A vacuum cup for film bags needs a springy middle that lets its lip rise 3.1 mm and tilt 15° each way when open. Heights run down from the shoulder of the holder above: heel 17.5 mm with a 20° lead-in, groove root 16.4 and 2.8 high, shroud 19.2 to 19.8 inside. The holder's flat end, 16.5 across and cut by air channels, lies 1.6 down and is the stop. Below, a soft lip brings a bead 15.8 inside, 1.3 thick and 2.5 high, whose underside sits at 9.9, and a collar 21.0 inside whose top is at 7.1. From underneath comes a rigid sleeve of 12.4 with a 13.0 barb; its disc lies at 11.5 and the barb's 35° back starts at 9.7. At −60 kPa it must lift 15 N. The joints to holder and lip must be airtight, and all three must hold and come apart by hand. We use 50,000 a year in damp halls at 5 to 50 °C.

The piece is spring, seal and structure at once. I injection mould it in TPE of 87 Shore A, with a 0.6 mm wall in the fold.

Lifting 15 N at 60 kPa takes 250 mm², an 18 mm circle. One fold between a 17 mm neck and a 21.9 mm inner crest should cover that, which a pull test has to show. Inside the waist the wall is a funnel, 30° from the axis, that meets the holder's end after 3.1 mm. A straight bore could slip over that end and wedge.

The top bead opens to 15.8, so it grips the 16.4 root by 4 %. It is 2.5 high, so that it widens over the heel and does not roll. The foot repeats the heel and groove for the lip, with its own shroud. Its hub is 12.4 and opens to 13.4 on a 35° ledge, which catches the sleeve's barb and lets it go again.

The core leaves through the bead and stretches it by 39 %; the set that remains must be checked on the first shots.

The part in CadQuery (millimetres):

```python
"""Bellows; z = 0 is the shoulder of its own heel, 9.9 below the holder's shoulder, and z runs up."""

from math import cos, radians, sin, tan
import cadquery as cq

BELLOWS_H = 9.9  # from the shoulder of its own heel up to the holder's shoulder, which the bellows' bead rests on
LEAD_IN, EDGE_R = 0.3, 0.2
SNAP_PLAY = 0.1  # lets a barb click in at the end of its tolerance
OPENING_D, BEAD_T, BEAD_H = 15.8, 1.3, 2.5  # the bead is tall, so that it widens over the heel and does not roll
BEAD_MOUTH_D, BEAD_ROUND = 16.8, 0.4
ROOT_D = 16.4  # the bead is stretched by 4 % onto this face, and seals there
OVERTRAVEL = 0.3  # room above the bead, so that it clears the heel and springs in unsqueezed
HEEL_D, HEEL_LAND, PAD_D = 17.5, 0.2, 16.5  # the barb under the groove, and its flat end
RAMP_ANGLE = 20  # lead-in of heel and bead, from the axis
SHROUD_Z, SHROUD_MOUTH_D, SHROUD_TOP_D = 1.0, 19.8, 19.2  # a wall hangs round the bead and keeps it from tipping out
CHANNEL_COUNT, CHANNEL_W, CHANNEL_H = 12, 1.0, 0.3  # part the heel's underside into cleats
BEAD_OUTER_D, GROOVE_H = OPENING_D + 2 * BEAD_T, BEAD_H + OVERTRAVEL
PAD_Z = -HEEL_LAND - (HEEL_D - PAD_D) / 2 / tan(radians(RAMP_ANGLE))
LAND_D = 9.8  # where the channels' cutter begins, inside the hub
WALL = 0.6
CREST_D, CREST_Z, CREST_RIB = 24.0, 7.1, 0.8
CREST_INNER_R = 0.8
SHOULDER_D, SHOULDER_Z, SHOULDER_R = 23.3, 8.2, 0.7
UPPER_SLOPE, LOWER_SLOPE, FOOT_SLOPE = 33, 34, 22
WAIST_R = 0.7
FOOT_D, FOOT_Z = 21.4, 3.0
FOOT_TIP_D = 21.0  # leads the foot into the lip's collar
HUB_D, LEDGE_D, LEDGE_Z = 12.4, 13.4, 0.2
FUNNEL_ANGLE = 30  # from the axis: the cone inside the waist stops on the support's cleats, and does not wedge on them
CATCH_BACK = 35  # from the axis: it lets go well before the bellows leaves the support


def slope(degrees):
    return tan(radians(degrees))


def half_section(*corners):
    """A half section in the XZ plane through corners (r, z) or (r, z, radius of its rounding)."""
    profile = cq.Sketch().polygon([c[:2] for c in (*corners, corners[0])])
    for r, z, radius in [c for c in corners if len(c) > 2]:
        profile = profile.vertices(cq.selectors.NearestToPointSelector((r, z, 0))).fillet(radius).reset()
    return profile


def groove_corners():
    """The coupling's heel, groove and shroud, from below upward and outward."""
    return [(PAD_D / 2, PAD_Z, EDGE_R), (HEEL_D / 2, -HEEL_LAND), (HEEL_D / 2, 0), (ROOT_D / 2, 0), (ROOT_D / 2, GROOVE_H, LEAD_IN),
            (SHROUD_TOP_D / 2, GROOVE_H, BEAD_ROUND + EDGE_R), (SHROUD_MOUTH_D / 2, SHROUD_Z, EDGE_R)]


def bead_corners(z):
    """The coupling's bead on a shoulder at height z, from its outer top edge inward and down."""
    ramp = (BEAD_MOUTH_D - OPENING_D) / 2 / slope(RAMP_ANGLE)
    return [(BEAD_OUTER_D / 2, z + BEAD_H, BEAD_ROUND), (BEAD_MOUTH_D / 2, z + BEAD_H, EDGE_R), (OPENING_D / 2, z + BEAD_H - ramp), (OPENING_D / 2, z)]


def channels():
    """The channels between the cleats under the foot; they run up the heel's flank."""
    floor, past, under = PAD_Z + CHANNEL_H, HEEL_D / 2 + EDGE_R, PAD_Z - CHANNEL_H
    channel = (
        cq.Workplane("XZ")
        .polyline([(LAND_D / 2, floor), (PAD_D / 2 - CHANNEL_H, floor), (past, -HEEL_LAND), (past, under), (LAND_D / 2, under)])
        .close()
        .extrude(CHANNEL_W / 2, both=True)
        .val()
    )
    return cq.Workplane("XY").polarArray(0, 0, 360, CHANNEL_COUNT).eachpoint(lambda loc: channel.moved(loc))


def bellows_corners():
    """The outside of the bellows from the foot up to the bead, and its inside from the bead down."""
    upper, lower, foot = slope(UPPER_SLOPE), slope(LOWER_SLOPE), slope(FOOT_SLOPE)
    edge, under = SHOULDER_D / 2, CREST_Z - CREST_RIB / 3
    # Outside, the foot's cone and the lower cone meet in the waist; inside, the two cones of the fold meet in the crest
    waist = (FOOT_Z + FOOT_D / 2 * foot - under + edge * lower) / (foot + lower)
    roof, floor = SHOULDER_Z - WALL / cos(radians(UPPER_SLOPE)), under + WALL / cos(radians(LOWER_SLOPE))
    crest, neck = edge + (roof - floor) / (upper + lower), (OPENING_D + HEEL_D - ROOT_D + SNAP_PLAY) / 2
    # The funnel leaves the lower cone on a rounding that keeps the wall even round the waist
    setback = WAIST_R / slope((LOWER_SLOPE + FOOT_SLOPE) / 2) - (WAIST_R + WALL) * slope((90 - FUNNEL_ANGLE - LOWER_SLOPE) / 2)
    throat = waist + setback * cos(radians(LOWER_SLOPE)) - WALL * sin(radians(LOWER_SLOPE))
    throat_z = floor - (edge - throat) * lower
    outside = [(FOOT_TIP_D / 2, SHROUD_Z, EDGE_R), (FOOT_D / 2, FOOT_Z, EDGE_R), (waist, under - (edge - waist) * lower, WAIST_R),
               (edge, under), (edge, SHOULDER_Z, SHOULDER_R), (BEAD_OUTER_D / 2, SHOULDER_Z + (edge - BEAD_OUTER_D / 2) * upper, LEAD_IN)]
    inside = [(neck, BELLOWS_H), (neck, roof + (edge - neck) * upper), (crest, floor - (edge - crest) * lower, CREST_INNER_R),
              (throat, throat_z, WAIST_R + WALL), (LEDGE_D / 2, throat_z - (throat - LEDGE_D / 2) / slope(FUNNEL_ANGLE)),
              (LEDGE_D / 2, LEDGE_Z + (LEDGE_D - HUB_D) / 2 / slope(CATCH_BACK)), (HUB_D / 2, LEDGE_Z), (HUB_D / 2, PAD_Z + LEAD_IN / slope(RAMP_ANGLE)), (HUB_D / 2 + LEAD_IN, PAD_Z)]
    return outside, inside


outside, inside = bellows_corners()
# Foot with the coupling's groove, fold, and the bead at the top
bellows = (
    cq.Workplane("XZ")
    .placeSketch(half_section(*groove_corners(), *outside, *bead_corners(BELLOWS_H), *inside))
    .revolve(360, (0, 0, 0), (0, 1, 0))
)
# Rib round the crest
rib = (
    cq.Workplane("XZ")
    .moveTo((CREST_D - CREST_RIB) / 2, CREST_Z)
    .circle(CREST_RIB / 2)
    .revolve(360, (0, 0, 0), (0, 1, 0))
)

result = bellows.union(rib).cut(channels())
```
